- One glowing half of a toy robot's eye: it takes light from LEDs to the surface of a dark visor.
- Datum: the eye's centre; z forward from the head's middle plane.
- Visor: 1.8 thick and bulging; its front lies at z 48.5 at the eye's centre and from there toward the other eye, at 46.2 at the arc's outer edge on the far side, and at 45.6 at the top of the arc. Its window is an arc between radii 9.2 and 13.8 that begins 1.5 above the centre line on both sides, all measured at z 39.6; from there it narrows forward at 0.7° a side.
- LED board: front face at z 37.2, the LEDs along the middle of the arc.
- Opaque plate: back face at z 38.2, 1.4 thick, with an opening like the visor's and a collar round the eye that makes it 3.4 thick there.
- It must look evenly lit, and a child must not be able to pull it out from the front.
- Needed: 120,000 a year, two in each robot.

The lens has to bridge about 10 mm from board to visor. A solid bar, 4.4 mm across, would cool slowly and sink, so I make a hollow pipe with walls about 1 mm thick, closed at the front by a 1.4 mm skin. It stands over its LEDs like a hood, and the milky polycarbonate spreads their light.

The outline is an arc of 11.5 mm mean radius and 4.4 mm width at the foot. It narrows forward at 0.7° a side, as the visor's window does, which leaves 0.13 mm round it in the visor. The front follows the visor's bulge and stands 0.4 mm proud.

At the foot a flange 1 mm thick reaches 0.7 mm outward. It fills the space between board and opaque plate, so the lens cannot be pulled forward and needs no glue. Injection moulding suits the shape: outside and hollow both draw along z, with the parting behind the flange.

CAD program (FreeCAD, mm):

```python
"""Eye lens B.

The origin lies in the head's middle plane, midway between the eyes; this eye's centre is at x = -26, and z runs forward.
"""

import math
import FreeCAD as App
import Part
from FreeCAD import Vector

DRAFT = 0.7  # on walls that look upright
HEAD_SPINE = 55
FACE_Y = -37.3
VISOR_R = 21.5
EYE_X, EYE_R, STROKE, EYE_GAP, LENS_PROUD = 26, 11.5, 4.4, 3.2, 0.4
LIGHT_Z = 37.2
LENS_FLANGE = 1


def lean(height, draft=DRAFT):
    return abs(height) * math.tan(math.radians(draft))


def contour(start, heading, steps, inset=0):
    """A smooth profile in a YZ plane: each step is a length, or (radius, degrees) to the left. inset moves all of it to the left."""
    way = lambda a: Vector(0, math.cos(math.radians(a)), math.sin(math.radians(a)))
    at, edges = start, []
    for step in steps:
        if isinstance(step, tuple):
            radius, turn = step
            centre = at + way(heading + 90) * radius
            edges.append(Part.Arc(*(centre + way(heading - 90 + turn * k) * (radius - inset) for k in (0, 0.5, 1))).toShape())
            at, heading = centre + way(heading - 90 + turn) * radius, heading + turn
        else:
            first = at + way(heading + 90) * inset
            edges.append(Part.LineSegment(first, first + way(heading) * step).toShape())
            at = at + way(heading) * step
    return edges


def visor_skin(inset=0, back=30):
    """The visor's bulge about the face plane's normal, from its skirt to its middle: the upper half, round the end at -x."""
    steps = [-FACE_Y - back - 1.8, (10.5, 62), (35, 26)]
    end_x = -HEAD_SPINE / 2
    edges = contour(Vector(end_x, VISOR_R + lean(steps[0] - 2, 1), back), 91, steps, inset)
    skirt = edges[0].valueAt(edges[0].FirstParameter)
    middle = edges[-1].valueAt(edges[-1].LastParameter)
    rest = Part.makePolygon([middle, Vector(end_x, 0, middle.z), Vector(end_x, 0, skirt.z), skirt])
    section = Part.Face(Part.Wire(edges + rest.Edges))
    end = section.revolve(Vector(end_x, 0, 0), Vector(0, 0, 1), 90)
    return end.fuse(section.extrude(Vector(HEAD_SPINE, 0, 0)))


def eye_arc(more=0):
    """The upper arc of an eye, about the eye's centre."""
    outer, inner = EYE_R + STROKE / 2, EYE_R - STROKE / 2
    corner = 1.5
    y = EYE_GAP / 2 + corner
    outer_x = math.sqrt((outer - corner) ** 2 - y ** 2)
    inner_x = math.sqrt((inner + corner) ** 2 - y ** 2)
    outer_a = math.degrees(math.atan2(y, outer_x))
    inner_a = math.degrees(math.atan2(y, inner_x))
    r = corner + more

    def arc(x, y, radius, start, end):
        angles = [math.radians(a) for a in (start, (start + end) / 2, end)]
        return Part.Arc(*(Vector(x + radius * math.cos(a), y + radius * math.sin(a), 0) for a in angles)).toShape()

    def line(x1, x2):
        return Part.LineSegment(Vector(x1, y - r, 0), Vector(x2, y - r, 0)).toShape()

    return Part.Wire([
        arc(0, 0, outer + more, outer_a, 180 - outer_a),
        arc(-outer_x, y, r, 180 - outer_a, 270),
        line(-outer_x, -inner_x),
        arc(-inner_x, y, r, 270, 360 - inner_a),
        arc(0, 0, inner - more, 180 - inner_a, inner_a),
        arc(inner_x, y, r, 180 + inner_a, 270),
        line(inner_x, outer_x),
        arc(outer_x, y, r, 270, 360 + outer_a),
    ])


def plan(more, z):
    return eye_arc(more).translated(Vector(-EYE_X, 0, z))


def drafted(more, root, tip, draft=DRAFT):
    """A smooth plan, true at the root, drawn along z; it narrows toward the tip."""
    return Part.makeLoft([plan(more, root), plan(more - lean(tip - root, draft), tip)], True, True)


pipe = drafted(0, LIGHT_Z, 52).common(visor_skin(-LENS_PROUD))
flange = Part.Face(plan(0.7, LIGHT_Z)).extrude(Vector(0, 0, LENS_FLANGE))
pipe = pipe.fuse(flange).removeSplitter()
pipe = pipe.cut(drafted(-1, LIGHT_Z, 52).common(visor_skin(1)))

result = pipe.removeSplitter()
Part.show(result)
```
